Behind the dome of an underwater vehicle a small camera pans and tilts. This bracket carries it from the front of the electronics tray. Lengths are from the tray's front edge, heights from the hull's axis.

- Tray: underside 9.4 below the axis; 3.4 mm holes 36 to each side, 6 behind the edge.
- Pan servo: upright shaft on the centre line, 59 ahead. Body 20 × 8.6 mm; its ears rest 26.5 below the axis and it hangs 12 mm lower. Screws 7.5 ahead of and 17.5 behind the shaft. Stall torque 0.07 N m.
- Compass board: holes 18 apart, 40 above the axis, far from the motor currents.
- The hull, 102 mm bore, slides on from the front over the bracket. From 7 mm ahead the bore is 84, later 80. From the pan shaft on, 59 ahead, the dome's inside is a hemisphere of 40 mm radius.
- Camera leads must pass to the rear.
- Moving parts weigh about 15 g. Dry; 20 a year.

The load is tiny; fitting inside the bores is what shapes the part. A disc 5 mm thick and 101.2 across stands at the tray's edge, 2 mm behind the narrower bore. With 0.4 mm all round and a chamfered rim, it lets the hull slide over and keeps the bracket central. A 72 × 38 mm window in it passes the leads, and the compass screws on above.

A block 84 wide and 9 high under the tray takes two tapping screws. From the disc a shelf 16 mm wide and 5 thick runs forward to the servo, with a sloping rib at its root, where it bends most. The servo drops into a 20.5 × 9.1 mm opening. Its lowest corners lie 38.7 mm from the axis, just inside the 80 mm bore. The front two stand 5 mm into the dome's hemisphere, 39.1 mm from its centre, and clear it by 0.9 mm when the disc sits central.

Disc, shelf and block at right angles make one easy print in PA12, which also holds the small self-tapping screws.

The part in CadQuery (millimetres):

```python
"""Camera bracket. The origin is on the hull's axis, 151 mm behind the tray's front edge; -Y points forward, Z up."""

import cadquery as cq

SIDES = (1, -1)
PILOT = {2.2: 1.7, 2.9: 2.3, 4.2: 3.3}  # pilot holes of thread-forming screws
PLATE_Y, PLATE_T = 190, 12  # the plate at the vehicle's bow, which the hull passes through: distance of its inner face from the origin, thickness
PLATE_OUT = PLATE_Y + PLATE_T
HULL_PROUD = 3  # the hull's front end stands this far out of that plate
HULL_BORE = 102
DOME_WALL = 5
BOARD_T = 1.6
SPREADER_TOP = -36
POST_LOW = 5
POST_HIGH = 20
POWER_Z = SPREADER_TOP + POST_LOW
TRAY_Z = POWER_Z + BOARD_T + POST_HIGH
TRAY_FRONT = -151
BULKHEAD_D, BULKHEAD_T, BULKHEAD_SCREWS = HULL_BORE - 0.8, 5, [(s * 36, -145) for s in SIDES]
COMPASS_Z = 40
COMPASS_HOLES = [(s * 9, 0) for s in SIDES]
GIMBAL_Y = -PLATE_OUT - HULL_PROUD - DOME_WALL
SERVO = (20, 8.6, 16)
SERVO_AXIS = 5
SERVO_HOLES = [(7.5, 0), (-17.5, 0)]
PAN_Z = -26.5
SHELF_T = 5
SHELF_W = 16

PAN_SEAT = cq.Plane((0, GIMBAL_Y, PAN_Z), (0, -1, 0), (0, 0, 1))  # the pan servo's seat, below where the camera's axes cross
SERVO_MIDDLE = (SERVO_AXIS - SERVO[0] / 2, 0)
COMPASS_SEAT = cq.Plane((0, TRAY_FRONT, COMPASS_Z), (-1, 0, 0), (0, 1, 0))

nose = GIMBAL_Y - 11

bracket = (
    cq.Workplane("XZ", origin=(0, TRAY_FRONT, 0))
    .circle(BULKHEAD_D / 2)
    .extrude(BULKHEAD_T)
    .edges("%CIRCLE")
    .chamfer(1)
    .center(0, 14)
    .slot2D(72, 38)
    .cutThruAll()
)

ledge = cq.Workplane(origin=(0, TRAY_FRONT, TRAY_Z - 9)).box(84, 11, 9, centered=(True, False, False))
bracket = (
    bracket.union(ledge)
    .copyWorkplane(cq.Workplane(origin=(0, 0, TRAY_Z)))
    .pushPoints(BULKHEAD_SCREWS)
    .hole(PILOT[2.9])
    .copyWorkplane(cq.Workplane(COMPASS_SEAT))
    .pushPoints(COMPASS_HOLES)
    .hole(PILOT[2.2])
)

shelf = (
    cq.Workplane("YZ")
    .polyline([
        (nose, PAN_Z - SHELF_T),
        (TRAY_FRONT - 1, PAN_Z - SHELF_T),
        (TRAY_FRONT - 1, PAN_Z + 12),
        (GIMBAL_Y + 32, PAN_Z),
        (nose, PAN_Z),
    ])
    .close()
    .extrude(SHELF_W / 2, both=True)
)
servo = cq.Workplane(PAN_SEAT).center(*SERVO_MIDDLE).box(SERVO[0] + 0.5, SERVO[1] + 0.5, SERVO[2])
bracket = (
    bracket.union(shelf)
    .cut(servo)
    .copyWorkplane(cq.Workplane(PAN_SEAT))
    .pushPoints(SERVO_HOLES)
    .hole(PILOT[2.2])
)

result = bracket
```
